Subject: cover for the screw heads on the robot's upper arm.

The arm tube is 114.3 across. Near each end, a row of twelve M5 countersunk places runs round it, centred 11 from the tube's end and each 12 wide. Eleven hold flush screws. The twelfth is free for fixing your part, with an M5 screw into the same thread.

The part should hide the whole row and leave a smooth surface that can be wiped. When the second one goes on, castings close both ends of the tube, so it can't be slipped over an end. It must come off again for service without taking the arm apart. It carries no load, apart from a light air-hose clip under its screw on one end. Two per arm, 600 a year.

The row takes up 5 to 17 from the tube's end, so a band 18 wide, set flush with that end, covers it with 1 to spare.

It is a strip of 304 stainless, laser cut with its hole and rolled to a ring. It needs no paint, which the screw and the hose clip would chafe. At 0.8 thick, and cold-rolled hard, it is springy enough to be opened and put round the tube from the side.

The inside is 114.5, which leaves 0.1 all round. The ends meet with a 0.5 slit. A 5.5 hole 11 from the edge takes the M5 screw. This one screw stops the ring from turning or sliding, and releases it for service.

The slit isn't straight opposite the hole. The twelve places are 30° apart, so half a turn from the hole it would lie over the middle of another screw and leave a 0.5 line of its head open to sight and dirt. It is 165° from the hole instead, midway between two screws and over 8 clear of both their places, so the ring hides the whole row.

CAD program (FreeCAD, mm):

```python
"""Upper trim ring."""

import FreeCAD as App
import Part
from FreeCAD import Vector

UPPER_D = 114.3
RADIAL_AT = 11
TRIM_W, TRIM_T = 18, 0.8
CLEAR = {2.5: 2.9, 3: 3.4, 4: 4.5, 5: 5.5, 6: 6.6, 8: 9, 10: 11, 12: 13.5, 16: 17}
O = Vector(0, 0, 0)
X = Vector(1, 0, 0)
Z = Vector(0, 0, 1)


def ring(bore, d, z0, z1):
    at = Vector(0, 0, z0)
    outer = Part.makeCylinder(d / 2, z1 - z0, at)
    inner = Part.makeCylinder(bore / 2, z1 - z0, at)
    return outer.cut(inner).rotated(O, Z, 180)  # seam on the -x side, away from the screw hole


def slab(w, h, z0, z1, about=(0, 0)):
    """Extrudes a rectangle."""
    x, y = about
    return Part.makeBox(w, h, z1 - z0, Vector(x - w / 2, y - h / 2, z0))


def trim_hole(d):
    return Part.makeCylinder(CLEAR[5] / 2, 3, Vector(d / 2 + 0.1 + TRIM_T, 0, RADIAL_AT), -X)


d = UPPER_D

trim = ring(d + 0.2, d + 0.2 + 2 * TRIM_T, 0, TRIM_W)
trim = trim.cut(slab(10, 0.5, 0, TRIM_W, about=(d / 2, 0)).rotated(O, Z, 165))  # midway between two screws
trim = trim.cut(trim_hole(d))

result = trim
Part.show(result)
```
